Design the upright that supports the free end of a tilting camera cradle. Distances are from the tilt axis, depths outward from the arm's inner face; millimetres.

1. Ball bearing 5 × 8 × 2.5, at depth 0.4 to 2.9. Fitted last, from outside, it must find a shaft up to 0.1 off centre. Load 1 N, plus the stop's reaction.
2. The cradle carries a stop sector: radius 5.5, ±44° about rearward, from 0.3 to 1.5 inside the arm. Stop it at ±124° against 0.3 N m.
3. Base 8.5 below: M1.4 screw 12.2 behind, 0.95 pin 16.4 behind, depth 1.6.
4. Circuit board 17.7 behind: M1.4 screws 6.5 above and below, depth 1.6.
5. Crossbar 2.8 × 3, centred 15.9 behind, 3.2 below, ending at depth 0.8; screwed from outside.
6. A plug 5 high enters the board's socket from outside, 2.2 above the axis.
7. Cable-clip screw, M1.4, 6 behind and 1.5 below.
8. Quantity: 1,500 a year.

The bearing has to follow the shaft, not the arm. So its seat is 8.3 mm, 0.15 mm wide all round, and epoxy fills the gap once the shaft has centred it. A 0.4 mm shoulder with a 7.2 mm bore sets its depth.

A lug at the front, ±12° wide, meets the sector's flanks: 180 − 44 − 12 = 124°. The hand's torque is 300 / 5.15 = 58 N there. The lug is 1.4 mm wide and about 2.3 mm long, so shear is 18 MPa. Windows above and below the hub save weight but leave an outer ring only 1.3 mm wide; ring and bearing are to be tested at the full torque.

I mill the arm from 6061-T6, 2.9 mm thick, which leaves 0.6 mm of wall outside the rear threads. The middle is pocketed to 0.8 mm. A notch 5.8 mm high, open at the rear, lets the plug in, and the crossbar sits in a recess 0.8 mm deep.

The model, in build123d:

```python
"""Idle arm."""

from math import cos, radians, sin, tan
from build123d import *

AXIS_Y = 17.7
LEAD_IN = 0.2  # chamfer at seats and spigots
SCREW_D, SCREW_PITCH, SCREW_CLEAR = 1.4, 0.3, 1.5
SPOT_D = 2.5
SPOT_DEEP = 1.1
TAP_DEEP = 2.7  # full thread in blind holes
DRILL_DEEP = 3.2
POST_X = 14.4
POST_Y = 1.3
PIN_D = 1.2
PIN_DEEP = 0.45
BOSS_Y = 5.5
ARM_H = 17
STEP_BACK = 10.3
BLOCK_BACK = 14.5
BRIDGE_W = 2.8
BRIDGE_H = 3
BRIDGE_DROP = 3.2
BRIDGE_LET_IN = 0.8
BRIDGE_BACK = BLOCK_BACK + BRIDGE_W / 2
SEAT_TOP, SEAT_BOTTOM = -BRIDGE_DROP + BRIDGE_H / 2, -BRIDGE_DROP - BRIDGE_H / 2
IDLE_X, IDLE_D, IDLE_T = 12.8, 16, 2.9
WINDOW_D, IDLE_HUB_D, WINDOW_FROM, WINDOW_TO = 13.4, 9.4, 22, 125
POCKET_DEEP, POCKET_TOP, POCKET_R = 2.1, 6.8, 0.55  # round corner
WAY_BACK, WAY_UP, WAY_H, WAY_R = 13.2, 2.2, 5.8, 1.3  # notch through which the inertial harness is plugged from outside
CLIP_SCREW = (-6, -1.5)
LUG_IN, LUG_OUT, LUG_H, LUG_ANGLE = 4.8, 6.2, 1.1, 12  # stop lug, ahead of the axis
IDLE_BEARING = (5, 8, 2.5)  # 675ZZ, also sold as MR85ZZ
IDLE_BOND, IDLE_SHOULDER, IDLE_SHOULDER_D = 0.15, 0.4, 7.2
IDLE_SEAT_D = IDLE_BEARING[1] + 2 * IDLE_BOND
BOARD_HOLE_Y = 6.5
LOW = (Align.CENTER, Align.CENTER, Align.MIN)
HIGH = (Align.CENTER, Align.CENTER, Align.MAX)


def polar(r, angle):
    return r * cos(radians(angle)), r * sin(radians(angle))


def span(x0, x1, y0, y1, radius=0):
    """A rectangle between its edges."""
    with BuildSketch(mode=Mode.PRIVATE) as sketch:
        with Locations(((x0 + x1) / 2, (y0 + y1) / 2)):
            Rectangle(x1 - x0, y1 - y0)
        if radius:
            fillet(sketch.vertices(), radius)
    return sketch.sketch


def keyhole(d, h, back, blend=0):
    """A circle about the axis with a parallel tail behind it."""
    with BuildSketch(mode=Mode.PRIVATE) as sketch:
        Circle(d / 2)
        add(span(-back, 0, -h / 2, h / 2))
        if blend:
            fillet(sketch.vertices().filter_by(lambda v: -back + 1 < v.X < -1), blend)
    return sketch.sketch


def sector(r_in, r_out, middle, half):
    with BuildSketch(mode=Mode.PRIVATE) as sketch:
        Polygon((0, 0), polar(3 * r_out, middle - half), polar(3 * r_out, middle + half), align=None)
        Circle(r_out, mode=Mode.INTERSECT)
        if r_in:
            Circle(r_in, mode=Mode.SUBTRACT)
    return sketch.sketch


def hole_at(place, along, d, deep):
    """A blind hole from a point on a face."""
    with BuildPart(Plane(place, z_dir=along), mode=Mode.PRIVATE) as hole:
        Cylinder(d / 2, deep, align=LOW)
    return hole.part


def tapped_at(place, along):
    """A blind M1.4 hole: the thread, and the drill's run beyond it."""
    with BuildPart(mode=Mode.PRIVATE) as hole:
        add(hole_at(place, along, SCREW_D, TAP_DEEP))
        add(hole_at(place, along, SCREW_D - SCREW_PITCH, DRILL_DEEP))
    return hole.part


def arm_holes(z):
    """Where an arm takes the two board screws, the base screw and the base's pin: (place, direction)."""
    board = [((-AXIS_Y, y, z), (1, 0, 0)) for y in (BOARD_HOLE_Y, -BOARD_HOLE_Y)]
    return board + [((BOSS_Y - AXIS_Y, -ARM_H / 2, z), (0, 1, 0))], ((POST_Y - AXIS_Y, -ARM_H / 2, z), (0, 1, 0))


def idle_arm_outline():
    with BuildSketch(mode=Mode.PRIVATE) as sketch:
        add(keyhole(IDLE_D, IDLE_D, AXIS_Y))
        # A pad brings the underside down to the base's posts
        Polygon((-AXIS_Y, -ARM_H / 2), (-STEP_BACK, -ARM_H / 2), (-STEP_BACK + 2, -IDLE_D / 2), (-AXIS_Y, -IDLE_D / 2), align=None)
    return sketch.sketch


def idle_windows():
    r = (WINDOW_D + IDLE_HUB_D) / 4
    with BuildSketch(mode=Mode.PRIVATE) as sketch:
        for start in (WINDOW_FROM, -WINDOW_TO):
            with BuildLine(mode=Mode.PRIVATE):
                middle = CenterArc((0, 0), r, start, WINDOW_TO - WINDOW_FROM)
            SlotArc(middle, (WINDOW_D - IDLE_HUB_D) / 2)
    return sketch.sketch


def idle_pocket():
    with BuildSketch(mode=Mode.PRIVATE) as sketch:
        add(span(-BLOCK_BACK, 0, SEAT_BOTTOM, POCKET_TOP))
        Circle(IDLE_D / 2, mode=Mode.SUBTRACT)
        fillet(sketch.vertices(), POCKET_R)
    return sketch.sketch


def idle_notch():
    return span(-AXIS_Y - 2 * WAY_R, -WAY_BACK, WAY_UP - WAY_H / 2, WAY_UP + WAY_H / 2, WAY_R)


with BuildPart() as arm:
    extrude(idle_arm_outline(), amount=IDLE_T, dir=(0, 0, 1))
    extrude(sector(LUG_IN, LUG_OUT, 0, LUG_ANGLE), amount=LUG_H, dir=(0, 0, -1))
    extrude(idle_windows(), amount=IDLE_T, dir=(0, 0, 1), mode=Mode.SUBTRACT)
    extrude(idle_pocket(), amount=POCKET_DEEP, dir=(0, 0, 1), mode=Mode.SUBTRACT)
    extrude(span(-AXIS_Y, -BLOCK_BACK + 1, SEAT_BOTTOM, SEAT_TOP), amount=BRIDGE_LET_IN, mode=Mode.SUBTRACT)
    with BuildSketch():
        Circle(IDLE_SHOULDER_D / 2)
        add(idle_notch())
        with Locations(CLIP_SCREW):
            Circle(SCREW_D / 2)
        with Locations((-BRIDGE_BACK, -BRIDGE_DROP)):
            Circle(SCREW_CLEAR / 2)
    extrude(amount=IDLE_T, mode=Mode.SUBTRACT)
    with Locations((0, 0, IDLE_T)):
        Cylinder(IDLE_SEAT_D / 2, IDLE_T - IDLE_SHOULDER, align=HIGH, mode=Mode.SUBTRACT)
        Cone(IDLE_SEAT_D / 2, IDLE_SEAT_D / 2 + LEAD_IN * tan(radians(30)), LEAD_IN, align=HIGH, mode=Mode.SUBTRACT)
    with Locations((-BRIDGE_BACK, -BRIDGE_DROP, IDLE_T)):
        Cylinder(SPOT_D / 2, SPOT_DEEP, align=HIGH, mode=Mode.SUBTRACT)
    screws, pin = arm_holes(POST_X - IDLE_X)
    add([*(tapped_at(*hole) for hole in screws), hole_at(*pin, PIN_D, PIN_DEEP)], mode=Mode.SUBTRACT)

result = arm.part
```
